Two of these clamp an instrument case into a cabinet door: 100,000 a year. Datum in mm: x outwards from the case's middle, y rearwards from the panel's front face.

- Panel: 1 to 6 thick. The cut-out's edge can lie at x 47.3. The next instrument's half starts at x 53.
- Case: a dovetail channel, open to the rear, with 45° flanks; floor at x 41.7, 16.6 wide; mouth at x 45.5, 9 wide. Floor and flanks recede 0.5° rearwards.
- From y 71.5 a recess reaches in to x 32, 15.2 wide. A threaded M3 insert faces rearwards there, at x 37, on the channel's middle.
- Ahead of the recess, two grooves lie 5.7 off the middle. From y 31.5 to y 71.5 they widen from 3 to 3.7, and their bottom runs from x 41.5 in to x 35.5.
- The M3 x 16 screw is rated 0.15 N m, or 250 N, but must stand 0.5 N m.

The screw pulls at x 37 and the panel pushes back at about x 48. At 250 N that is a couple of 2.75 N m, and the shape follows from it.

A dovetailed bar, 3.2 mm thick, slides in the channel, whose lips hold its front down. A skid under the rear bears on the floor, so the screw isn't bent. Two cheeks in the case's grooves stiffen the bar behind, and two gussets, 30 mm long, carry the thrust on to the foot. All four ribs are 2.6 mm thick. The foot reaches x 50.5, which covers 3.2 mm of panel at worst and stays clear of the next instrument.

PA6-GF30 is strong enough to be moulded in one piece. The ribs run along the pull, and a side pin forms the screw hole in the 4 mm lug. At 0.5 N m I estimate 105 MPa under the screw's head, against about 110, so this needs a test.

The part in CadQuery (millimetres):

```python
"""Bracket. A dovetailed bar that its screw draws forward until the foot presses the panel. It lies on z = 0, foot at y = 0.
Here z runs outwards from the brief's x 41.8, x across the channel, and y rearwards from the panel's back.
The thrust runs slantwise from the lug through two cheeks, the bar and two gussets to the foot."""

from math import radians, tan
import cadquery as cq

BODY_W = 91
BODY_R = 1
DRAFT = 0.5
PLAY = 0.2
PANEL_Y = 12.5
CHANNEL_W = 9
CHANNEL_D = 3.8
DOVETAIL = 45
BAR_T, BAR_END_Y = 3.2, 88
FOOT_X, FOOT_W, FOOT_T = 50.5, 8.4, 3  # covers 3.2 of the panel at least, beside a cut-out of 92.8
RIB_T, GUSSET_L, CHEEK_L, CHEEK_H, SKID_L = 2.6, 30, 40, 6, 10
LUG_W = 14
LUG_T = 4
CLAMP_X = 37
CLAMP_HOLE = 3.4
PANEL_MIN = 0.1
BOSS_D = 8
SIDE_X = BODY_W / 2
FLOOR_X = SIDE_X - CHANNEL_D
BAR_X = FLOOR_X + PLAY / 2
BAR_L = BAR_END_Y - PANEL_Y - PANEL_MIN


def lean(length, angle=DRAFT):
    """What the draft takes off a side over that length."""
    return length * tan(radians(angle))


def channel_z(x):
    """Half the width of the dovetail channel."""
    return CHANNEL_W / 2 + (SIDE_X - x) * tan(radians(DOVETAIL))


def yoke(width, back, length, height):
    """A drafted plate at y = 0 with a rib behind each of its ends."""
    outer, inner, end = width / 2, width / 2 - RIB_T, back + length
    return (
        cq.Workplane("XY")
        .moveTo(-outer, 0)
        .lineTo(outer, 0)
        .lineTo(outer, end)
        .lineTo(inner, end)
        .lineTo(inner, back + BODY_R)
        .tangentArcPoint((inner - BODY_R, back), relative=False)
        .lineTo(BODY_R - inner, back)
        .tangentArcPoint((-inner, back + BODY_R), relative=False)
        .lineTo(-inner, end)
        .lineTo(-outer, end)
        .close()
        .extrude(height, taper=DRAFT)
    )


def dovetail(y):
    """The corners of the bar's section at depth y."""
    base = channel_z(BAR_X) - PLAY + lean(y)
    top = base - BAR_T / tan(radians(90 - DOVETAIL))
    return [(-base, 0), (base, 0), (top, BAR_T), (-top, BAR_T)]


eye, toe, lug = CLAMP_X - BAR_X, FOOT_X - BAR_X, BAR_L - LUG_T

foot = yoke(FOOT_W, FOOT_T, GUSSET_L, toe).cut(
    cq.Workplane("YZ")
    .polyline([(FOOT_T, toe), (FOOT_T + GUSSET_L, BAR_T), (FOOT_T + GUSSET_L, toe)])
    .close()
    .extrude(LUG_W, both=True)
)
clamp = (
    yoke(LUG_W, LUG_T, CHEEK_L, BOSS_D / 2 - eye)
    .rotate((0, 0, 0), (1, 0, 0), 180)
    .translate((0, BAR_L, 0))
    .cut(
        cq.Workplane("YZ")
        .polyline([(lug - CHEEK_L, 0), (lug - CHEEK_L, eye - BOSS_D), (lug, eye - BOSS_D), (lug, -CHEEK_H)])
        .close()
        .extrude(LUG_W, both=True)
    )
)
bar = (
    cq.Workplane("XZ")
    .polyline(dovetail(0))
    .close()
    .workplane(offset=-BAR_L)
    .polyline(dovetail(BAR_L))
    .close()
    .loft(ruled=True)
)
# A skid bears on the channel's floor, so that the screw isn't bent
skid_h = lean(lug - SKID_L)
skid = cq.Workplane("XY", origin=(0, lug - SKID_L, -skid_h)).box(
    BOSS_D, SKID_L + LUG_T / 2, skid_h, centered=(True, False, False)
)
hole = cq.Workplane("XZ", origin=(0, BAR_L, eye)).circle(CLAMP_HOLE / 2).extrude(LUG_T)

result = bar.union(foot).union(clamp).union(skid).cut(hole)
```
